This is the front half of a control box's wall on a wet outdoor robot, 20 a year; it fits a floor, a top rim and a lid 780 × 720 mm with 16 mm corners, is 278 mm high and meets the rear half 25 mm behind the box's middle. On its front face, in mm across from the middle (positive to the left, seen from the front) and up from the bottom edge, it takes M16 fittings at (−140, 228), (60, 218), (300, 153), (−290, 43) and (−210, 43), and M25 connectors at (−140, 53), (40, 73) and (170, 73). Feet hold each side with M6 screws 19 mm up, 75 and 250 mm ahead of the middle, at up to 350 N each.

A closed ring of sheet cannot come off a press brake, so the wall is split and each half is bent as a U. This half has two bends and no joint on the face that carries the connectors.

I use 2 mm 5052 aluminium, which bends to the 14 mm inside radius that the lid's corners ask for and welds to floor, rim and rear half. A clinch nut's shank stands only 0.9 mm deep in its hole, so at 350 N the pressure on the edge of a foot's 8.7 mm nut hole is 350 / (8.7 × 0.9) = 45 MPa. That is below the 65 MPa at which even 5052 softened by the floor's weld yields.

The laser cuts every opening in the flat sheet: five of 16.5 mm, three of 25.5 mm and four for clinch nuts. The nuts give M6 threads that 2 mm of sheet could not. Exposed edges are broken by 0.3 mm for people's hands, and powder coating follows welding.

The model, in build123d:

```python
"""Box front."""

import math
from collections import defaultdict
from functools import cache
from build123d import *

CLEAR = {3: 3.4, 4: 4.5, 5: 5.5, 6: 6.6, 8: 9, 10: 11, 12: 13.5, 16: 16.5, 25: 25.5}
CLINCH_M6 = (8.7, 11, 4)  # shank, body, height
EDGE_BREAK = 0.3  # on cut edges that hands meet, where a piece is too large to tumble
BOX_X, BOX_L, BOX_W, BOX_LOW, BOX_TOP, BOX_T, BOX_R = 375, 780, 720, 547, 825, 2, 16
VENT, LIDAR_GLAND = (-140, 775), (60, 765)  # y and z on the front wall
BOX_GLANDS = STOP_GLAND, RADIO_GLAND = (-290, 590), (-210, 590)
BOX_SOCKETS = ARM_SOCKET, HAND_SOCKET, FEED = (-140, 600), (170, 620), (40, 620)  # the M25 connectors
RELEASE_BUTTON = (300, 700)
REAR_GLANDS = MAST_GLAND, ANTENNA_GLAND = (-290, 650), (-240, 650)
FOOT_SCREW_Z = 566
FOOT_SCREW_X = (125, 300, 475)
DOWN = (Align.CENTER, Align.CENTER, Align.MAX)


def frame(origin, z, x=None):
    return Plane(origin=origin, x_dir=x, z_dir=z).location


def outline(points, plane=Plane.XY):
    """A closed sketch through (u, v) or (u, v, radius); a negative radius is a chamfer."""
    ends = []
    for before, here, after in zip(points[-1:] + points[:-1], points, points[1:] + points[:1]):
        p, size = Vector(here[:2]), here[2] if len(here) > 2 else 0
        a, b = (Vector(before[:2]) - p).normalized(), (Vector(after[:2]) - p).normalized()
        half = math.radians(a.get_angle(b)) / 2
        run = size / math.tan(half) if size > 0 else -size
        ends.append((p + a * run, p + (a + b).normalized() * (size / math.sin(half) - size) if size > 0 else None, p + b * run))
    edges = []
    for (start, middle, end), following in zip(ends, ends[1:] + ends[:1]):
        if middle is not None:
            edges.append(Edge.make_three_point_arc(start, middle, end))
        elif (end - start).length > 1e-6:
            edges.append(Edge.make_line(start, end))
        if (following[0] - end).length > 1e-6:
            edges.append(Edge.make_line(end, following[0]))
    return plane * Face(Wire(edges))


def folded(line, t, r):
    """The section of a sheet that lies to the left of a line, bent with inside radius r."""
    ways = [(Vector(b) - Vector(a)).normalized() for a, b in zip(line, line[1:])]
    near, far = [], []
    for p, a, b in zip(line, ways[:1] + ways, ways + ways[-1:]):
        turn, across = a.cross(b).Z, Vector(-a.Y - b.Y, a.X + b.X) * (t / (1 + a.dot(b)))
        radii = (0, 0) if abs(turn) < 1e-6 else (r + t, r) if turn > 0 else (r, r + t)
        near.append((*p, radii[0]))
        far.append((p[0] + across.X, p[1] + across.Y, radii[1]))
    return near + far[::-1]


def slab(points, z0, z1, mode=Mode.ADD, plane=Plane.XY):
    extrude(outline(points, plane.offset(z0)), z1 - z0, dir=plane.z_dir, mode=mode)


def holes(places, d, depth):
    with Locations(*places):
        Cylinder(d / 2, depth, align=DOWN, mode=Mode.SUBTRACT)


def break_edges(sheet, size):
    """Chamfers the cut edges on both faces of the sheet being built. Holes for screws and clinch parts come afterwards, and stay square."""
    if size:
        sides = defaultdict(list)
        for face in sheet.faces():
            for edge in face.edges():
                sides[edge].append(face)
        sharp = {edge for edge, faces in sides.items() if faces[0].normal_at(edge @ 0.5).get_angle(faces[-1].normal_at(edge @ 0.5)) > 1}
        skin = list(sheet.faces().sort_by(SortBy.AREA)[-2:])
        for face in skin:  # on round the bends
            skin.extend({other for edge in face.edges() if edge not in sharp for other in sides[edge]} - set(skin))
        chamfer([edge for face in skin for edge in face.edges() if edge in sharp], size)


def on_wall(points, x, way):
    """Places (y, z) on an upright face at x that looks to the rear (1) or the front (-1)."""
    return [frame((x, y, z), (way, 0, 0), (0, 1, 0)) for y, z in points]


def foot_screws():
    return [frame((x - BOX_X, j * BOX_W / 2, FOOT_SCREW_Z), (0, j, 0)) for j in (-1, 1) for x in FOOT_SCREW_X]


@cache
def make_box_wall(front, edge=EDGE_BREAK):
    """Half of the box's wall; x and y run from the box's middle, x to the rear, and the bottom edge is at z = 547. The halves are welded at the sides."""
    way, seam = (-1 if front else 1), 25
    with BuildPart() as p:
        slab(folded([(seam, -way * BOX_W / 2), (way * BOX_L / 2, -way * BOX_W / 2), (way * BOX_L / 2, way * BOX_W / 2), (seam, way * BOX_W / 2)], BOX_T, BOX_R - BOX_T), BOX_LOW, BOX_TOP)
        break_edges(p, edge)
        holes(on_wall([VENT, LIDAR_GLAND, RELEASE_BUTTON, *BOX_GLANDS] if front else REAR_GLANDS, way * BOX_L / 2, way), CLEAR[16], BOX_T)
        if front:
            holes(on_wall(BOX_SOCKETS, -BOX_L / 2, -1), CLEAR[25], BOX_T)
        holes(foot_screws(), CLINCH_M6[0], BOX_T)
    return p.part


result = make_box_wall(True)
```
